- Joins two AAA cells in series at the closed end of a battery bay. 200,000 a year.
- Datum: midway between the cells, whose axes are 10.9 mm apart; Z points into the bay, away from its mouth.
- Slot in the ABS bay: 20.2 mm wide and 0.45 mm deep, ending at z 4. Each side has a notch for a barb, 0.2 mm deep, with a square ledge at z -2.8 and a ramp that runs out at z -1.4. The part goes in from the mouth and must stay there without screws or glue.
- One cell shows its nub, which stands out 0.8 mm or more. Plastic guides stop the cell's shoulder 1.55 mm from the slot's back wall.
- A cell put in backwards must not make contact: its flat end stops at the same guides.
- The other cell is met by a coil spring, 6 mm outside, 0.4 mm wire, soldered on. It needs centring.
- Current: 1 A at the most.

The coil spring gives the contact pressure, so this can be a stiff flat plate, stamped from 0.4 mm mild steel strip and nickel plated for a lasting contact that also takes solder.

It is 20.3 mm wide, a light press in the slot, and 8 mm high. A small saw-tooth barb on each edge catches in the plastic; its ramp leads the way in, and its square back resists pulling out. The leading corners are rounded by 1 mm to find the slot.

Two pips, 0.6 mm high, lie on the cell axes. Plate and pip together reach 1.0 mm from the back wall. A nub of 0.8 mm comes to within 0.75 mm of that wall, so it touches. A flat end stops at 1.55 mm, so it doesn't. The other pip, 3.4 mm across its top, centres the spring. Both are alike, so either side can take the spring. The 1.5 mm hole in the middle is for the die's pilot.

CAD program (build123d, mm):

```python
"""Link contact. Drawn lying flat: X runs across the bay, Y is the brief's Z, and Z points from the slot's back wall (z = 0) to the cells."""

import math
from build123d import *

CELL_Y = 5.45
CONTACT_T = 0.4
CONTACT_W = 9.4
CONTACT_H = 8
TAIL_W = 3.2
TAIL_TOP = 9.6
CONTACT_HOLE = 1.5
BARB = 0.2
BARB_AT = -2.8
BARB_L = 1.4
PIP_D, PIP_H = 3.4, 0.6  # the pip lies 0.55 behind the guides: the shortest nub, 0.8, reaches it, and the flat end of a reversed cell does not
CUT = Mode.SUBTRACT


def tan(degrees):
    return math.tan(math.radians(degrees))


def outline(points, grow=0.0):
    """A closed wire through (x, y, corner radius), grown outward."""
    spots = [Vector(*p[:2]) for p in points]
    sense = math.copysign(1, sum(a.cross(b).Z for a, b in zip(spots, spots[1:] + spots[:1])))
    corners = []
    for k, point in enumerate(points):
        u, v = (spots[k] - spots[k - 1]).normalized(), (spots[(k + 1) % len(spots)] - spots[k]).normalized()
        turn = math.atan2(u.cross(v).Z, u.dot(v))
        at = spots[k] + (u + v).normalized().cross(Vector(0, 0, sense)) * (grow / math.cos(turn / 2))
        r = point[2] + grow * math.copysign(1, turn * sense) if len(point) > 2 and point[2] else 0
        run = r * abs(math.tan(turn / 2))
        corners.append((at - u * run, at + (v - u).normalized() * (r / math.cos(turn / 2) - r), at + v * run) if r else (at, None, at))
    edges = []
    for (start, middle, end), following in zip(corners, corners[1:] + corners[:1]):
        if middle is not None:
            edges.append(Edge.make_three_point_arc(start, middle, end))
        edges.append(Edge.make_line(end, following[0]))
    return Wire(edges)


def prism(points, z0, z1, draft=0.0, on=Plane.XY):
    """The outline at z1, growing toward z0 by the draft."""
    if not draft:
        return Solid.extrude(Face(on.offset(z0) * outline(points)), on.z_dir * (z1 - z0))
    return Solid.make_loft([on.offset(z0) * outline(points, tan(draft) * abs(z1 - z0)), on.offset(z1) * outline(points)], ruled=True)


def post(x, y, z0, z1, d, draft=0.0, on=Plane.XY):
    """Diameter d at z1, growing toward z0 by the draft."""
    base, high = Plane(on.from_local_coords((x, y, z0)), on.x_dir, on.z_dir * (z1 - z0)), abs(z1 - z0)
    return Solid.make_cone(d / 2 + tan(draft) * high, d / 2, high, base) if draft else Solid.make_cylinder(d / 2, high, base)


def barb(half):
    """The saw tooth on a contact's edge; its ramp leads the way in."""
    return (half, BARB_AT, 0), (half + BARB, BARB_AT, 0), (half + BARB, BARB_AT + 0.4, 0), (half, BARB_AT + BARB_L, 0)


def contact_outline(half, tail):
    """A plate with a barb on each edge and a lead-in at its upper corners; tail adds a solder tail, which this part does without."""
    h, t = CONTACT_H / 2, TAIL_W / 2
    side = [(half, -h, 0.4), *barb(half), (half, h, 1), *([(t, h, 0.3), (t, TAIL_TOP, 0.8)] if tail else [])]
    return [*side, *((-x, y, r) for x, y, r in reversed(side))]


def pip(x, base):
    """An emboss that meets a cell's nub or centres a spring; base is the face that it rises from."""
    return post(x, 0, base, base + PIP_H, PIP_D, 45)


with BuildPart() as link:
    add(prism(contact_outline(CELL_Y + CONTACT_W / 2, False), 0, CONTACT_T))
    add([pip(x, CONTACT_T) for x in (CELL_Y, -CELL_Y)])
    add([pip(x, 0) for x in (CELL_Y, -CELL_Y)], mode=CUT)
    add(post(0, 0, 0, CONTACT_T, CONTACT_HOLE), mode=CUT)  # for the die's pilot

result = link.part
```
